Cameras and sonar of an underwater vehicle hang from a pan and tilt unit. This body holds both drives, full of oil at 0.3 bar over the sea. The datum is where the upright pan axis crosses the level tilt axis.

- Three caps close it: one at 156 above, two at 66 to either side. Each has a 52 mm spigot with an O-ring 12 mm in from the mouth, and four M3 threads 5 mm in.
- The drives are 51.6 mm across. The pan drive reaches 120 mm down from the top mouth, the tilt drive 108 mm in from one side.
- Leads pass from one drive to the other.
- Sensors swing round the tilt axis, 31 mm away at the nearest.
- If the sonar hits an obstacle, up to 1.04 kN acts 89 mm below the datum; the top cap holds against it.

One per vehicle, 20 a year.

Two drives on crossing axes give an inverted T. The pan drive ends 36 mm above the datum, so it clears the tilt drive in the 52 mm cross bore, and the upright bore opens into that bore for the leads.

With oil inside, the walls need little thickness. The cross tube is 58 mm outside, 2 mm inside the sensors' swing. The stem is 56 mm. When the sonar hits an obstacle, its upper end sees 1.04 kN × 219 mm / 4,420 mm³ = 51 MPa, a fifth of what 6061-T6 bears.

Each mouth is bored out to 53.2 mm over its screw holes, so that the O-ring passes them unhurt; a cone then squeezes it. That would leave a 56 mm stem too thin for countersunk M3 heads, so the stem widens to 58 mm near its top. A 5 mm fillet joins the tubes.

The cone in all three mouths stands at 17° to the bore's axis, within the 15 to 20° that an O-ring's lead-in should have; at 30° it would be 10° too steep and could shave the ring as a cap goes in. At 17° it is 2 mm long and ends 9.5 mm in, still short of the O-ring.

It is bored while still a square block, which clamps well; then the T is milled from both sides.

The model, in CadQuery:

```python
"""Head housing."""

from math import radians, tan
import cadquery as cq

T_D, T_BORE, T_HALF, T_RISE, T_FLOOR, T_BLEND = 58, 52, 66, 156, 20, 5
STEM_D, STEM_FLARE = 56, (130, 138)  # near its top the stem widens for its cap's screws
CAP_T = 6
CAP_SCREW_Z = 11
RELIEF = 1.2
CLEAR = {3: 3.4}


def around(count, first=0):
    return [first + 360 * k / count for k in range(count)]


def turned(points):
    """Revolves the corners (diameter, z) about z."""
    profile = [(d / 2, z) for d, z in points]
    return cq.Workplane("XZ").polyline(profile).close().revolve(360, (0, 0), (0, 1))


def countersunk(m, depth):
    """A screw hole's tool: it enters at the origin and runs down along -z."""
    head, d = 2.25 * m, CLEAR[m]
    return turned([(0, 1), (head + 2, 1), (d, -(head - d) / 2), (d, -depth), (0, -depth)])


def at_mouths(tool):
    """Places a tool, made with its mouth at the origin and facing +z, at every mouth."""
    side = tool.translate((0, 0, T_HALF))
    return [
        tool.translate((0, 0, T_RISE)),  # pan drive
        side.rotate((0, 0, 0), (0, 1, 0), 90),  # tilt drive
        side.rotate((0, 0, 0), (0, 1, 0), -90),  # blind cap
    ]


CAP_SCREWS = around(4)
T_CONE = 17  # to the axis, from each mouth's relief down to the bore; over 20 degrees it can shave the O-ring

housing = (
    cq.Workplane("XY")
    .cylinder(2 * T_HALF, T_D / 2)
    .rotate((0, 0, 0), (0, 1, 0), 90)
    .union(cq.Workplane("XY").circle(STEM_D / 2).extrude(STEM_FLARE[0]))
    .edges("%BSPLINE")
    .fillet(T_BLEND)
)
housing = housing.union(
    turned([(0, STEM_FLARE[0]), (STEM_D, STEM_FLARE[0]), (T_D, STEM_FLARE[1]), (T_D, T_RISE), (0, T_RISE)])
)
housing = housing.cut(cq.Workplane("YZ").circle(T_BORE / 2).extrude(T_HALF + 1, both=True))
housing = housing.cut(
    cq.Workplane("XY", origin=(0, 0, T_FLOOR)).circle(T_BORE / 2).extrude(T_RISE - T_FLOOR + 1)
)

wide, step = T_BORE + RELIEF, CAP_SCREW_Z + 2.5 - CAP_T
relief = turned([
    (0, 1),
    (wide + 2.8, 1),
    (wide, -0.4),
    (wide, -step),
    (wide - 4 * tan(radians(T_CONE)), -step - 2),
    (0, -step - 2),
])
for tool in at_mouths(relief):
    housing = housing.cut(tool)

screw = (
    countersunk(3, 6)
    .rotate((0, 0, 0), (0, 1, 0), 90)
    .translate((T_D / 2, 0, CAP_T - CAP_SCREW_Z))
)
for angle in CAP_SCREWS:
    for tool in at_mouths(screw.rotate((0, 0, 0), (0, 0, 1), angle)):
        housing = housing.cut(tool)

result = housing
```
